- Bridges a palm-sized robot's two side plates and ties them to the cover over its gearbox.
- Measured from the crankshaft axis and the middle plane: x across, y aft, z up, in mm.
- Side plates: inner faces at x ±10, each with an M2 screw at y 2.5, z 4.5.
- Gearbox cover: top at z 15.5, flat for 10 mm across, y −5.5 to 3; its sides are at x ±7.
- A hex key must pass the top in a 2 mm channel, at x 0 and y 3.7 to 6.1.
- The screws are undone from outside to release the gearbox; no spanner reaches the inside.
- Load: the robot's 0.42 N when it is picked up by the head.
- Dry rooms, 10 to 35 °C.
- Quantity: 300 a year.

A folded U is enough: its top is glued to the cover and its legs lie flat against the side plates. It is cut from 1 mm PVC sheet on a steel-rule die and bent hot. The two screw holes are drilled last, in a jig from each side, because bending would shift them.

The strip is 7 mm wide and centred on the screws at y 2.5. It overlaps the cover by 4 mm over the 10 mm flat, so 40 mm² of glue carries 0.42 N, or 0.0105 MPa.

The legs are 15 mm high and end 3 mm below the screw centres. Their inner faces lie at x ±9. An M2 nut, 1.6 mm high, fits there with 0.4 mm left to the cover; it is glued on, so the screw can be driven from outside alone.

A notch 3 mm square in the rear edge lets the key through. Its floor is at y 3, flush with the cover's rear edge, so no glue area is lost.

The part in build123d (millimetres):

```python
"""Hip piece. Here y is measured from the screws, which lie 2.5 mm aft of the crankshaft axis; x and z are as in the brief."""

from math import radians, tan
from build123d import *

T = 1  # rigid PVC
BEND = 1  # inside radius of a hot bend
M2_HOLE = 2.2
SIDE_X = 10
SIDE_SCREW = (2.5, 4.5)
SHELL_TOP = 15.5
HIP_PIECE_W, HIP_PIECE_LEG = 7, 15  # joins the shell to the side plates
KEY_NOTCH = 3  # in its rear edge, over the key hole; its floor lies flush with the shell's rear edge


def both_halves(half):
    return half + [(-x, z) for x, z in reversed(half)]


MID = T / 2
HIP_PIECE_LINE = both_halves([(MID - SIDE_X, SHELL_TOP + T - HIP_PIECE_LEG), (MID - SIDE_X, SHELL_TOP + MID)])


def folded(line, radius=BEND):
    """Section of a strip that is bent at each corner of its middle line."""
    points = [Vector(p) for p in line]
    ways = [(b - a).normalized() for a, b in zip(points, points[1:])]
    lefts = [Vector(-way.Y, way.X) for way in ways]
    with BuildSketch(mode=Mode.PRIVATE) as section:
        with BuildLine():
            for off in (MID, -MID):
                here = points[0] + lefts[0] * off
                for corner, a, b, left_a, left_b in zip(points[1:], ways, ways[1:], lefts, lefts[1:]):
                    setback = (radius + MID) * tan(radians(a.get_angle(b)) / 2)
                    start, end = corner - a * setback + left_a * off, corner + b * setback + left_b * off
                    Line(here, start)
                    TangentArc(start, end, tangent=a)
                    here = end
                Line(here, points[-1] + lefts[-1] * off)
            for point, left in ((points[0], lefts[0]), (points[-1], lefts[-1])):
                Line(point + left * MID, point - left * MID)
        make_face()
    return section.sketch


def strip(line, width, radius=BEND):
    """A folded strip with its section in XZ and its width along y."""
    with BuildPart(mode=Mode.PRIVATE) as part:
        extrude(Plane.XZ * folded(line, radius), amount=width / 2, both=True)
    return part.part


with BuildPart() as piece:
    add(strip(HIP_PIECE_LINE, HIP_PIECE_W))
    with BuildSketch(Plane.YZ):
        with Locations((0, SIDE_SCREW[1])):
            Circle(M2_HOLE / 2)
    extrude(amount=SIDE_X, both=True, mode=Mode.SUBTRACT)
    with BuildSketch(Plane.XY.offset(SHELL_TOP)):
        with Locations((0, HIP_PIECE_W / 2)):
            Rectangle(KEY_NOTCH, KEY_NOTCH, align=(Align.CENTER, Align.MAX))
    extrude(amount=T, mode=Mode.SUBTRACT)

result = piece.part
```
